- Must be able to pass 24 W from a copper base plate to air that two fans blow down on it. The air leaves at both ends, along x.
- Datum: x from the circuit board's bracket end, y from the fans' centre line, z from the base plate's top.
- Base plate: x = 12 to 147, flat, ready for soft solder.
- Room in y: from −44.8 (screw collars) to +22.24 (a neighbouring fin block).
- Room in x: from the bracket at −1 to the cover's open end at 172.5.
- Above: the cover's fan supports at z = 12.5. Six screw bosses, 4.6 mm across, come down to z = 10 at x = 32.3, 66, 106 and 139.8.
- Air up to 55 °C at the inlet.
- One block a card, 10,000 cards a year.

The block needs a lot of surface in 12 mm of height, and a joint that soft solder can make. I stamp 28 fins from 0.2 mm copper strip. At this height such a thin fin still works at about 96% of its surface, with 30 W/m²K assumed.

The pitch is 2.46 mm, which leaves 2.26 mm for air and gives about 0.092 m² in all. That needs 24 / (30 × 0.092) = 9 K over the air. The fins run along x, so the air has a straight way out.

Each fin's lower edge is folded over to the next fin. The fold sets the pitch and gives the solder a continuous floor. Short folds, two at the top and one at the far end, tie the fins together and leave the top open to the fans. Two dips, 3 mm deep, clear the screw bosses by 1 mm.

The model, in CadQuery:

```python
"""Lower fins.

x is the brief's. y is the height, with the base plate's top at y = 6.
z runs across the fins, from the brief's y = +22.24 (z = 0) towards its -y.
"""

import cadquery as cq

BASE_Z = 4.8
BASE_T = 1.2
FIN_T, FIN_PITCH, FIN_FROM, FIN_TO, FIN_Z, FIN_TOP = 0.2, 2.46, 9, 171.4, BASE_Z + BASE_T, 18
LOWER_FINS = 28
DIP_Z = 15
DIPS = [(144, 91), (72, 24.5)]
LOCK_Z, LOCK_H, LOCK_XS, LOCK_L = 12.5, 2, (FIN_FROM, 84.5), 6.5

length = (LOWER_FINS - 1) * FIN_PITCH + FIN_T

# A fin's outline, with a dip under each fan's bosses
dips = [corner for high, low in DIPS for corner in ((high, FIN_TOP), (high, DIP_Z), (low, DIP_Z), (low, FIN_TOP))]
corners = [(FIN_FROM, FIN_Z), (FIN_TO, FIN_Z), (FIN_TO, FIN_TOP), *dips, (FIN_FROM, FIN_TOP)]
fin = cq.Workplane("XY").polyline(corners).close().extrude(FIN_T)
fins = (
    cq.Workplane("XY")
    .pushPoints([(0, 0, k * FIN_PITCH) for k in range(LOWER_FINS)])
    .eachpoint(lambda loc: fin.val().moved(loc))
)

# The edges that are folded to the next fin: foot, end and top locks
folds = (
    cq.Workplane("XY")
    .moveTo(FIN_FROM, FIN_Z)
    .rect(FIN_TO - FIN_FROM, FIN_T, centered=False)
    .moveTo(FIN_TO - FIN_T, LOCK_Z)
    .rect(FIN_T, LOCK_H, centered=False)
    .pushPoints([(x, FIN_TOP - FIN_T) for x in LOCK_XS])
    .rect(LOCK_L, FIN_T, centered=False)
    .extrude(length)
)

result = folds.union(fins)
```
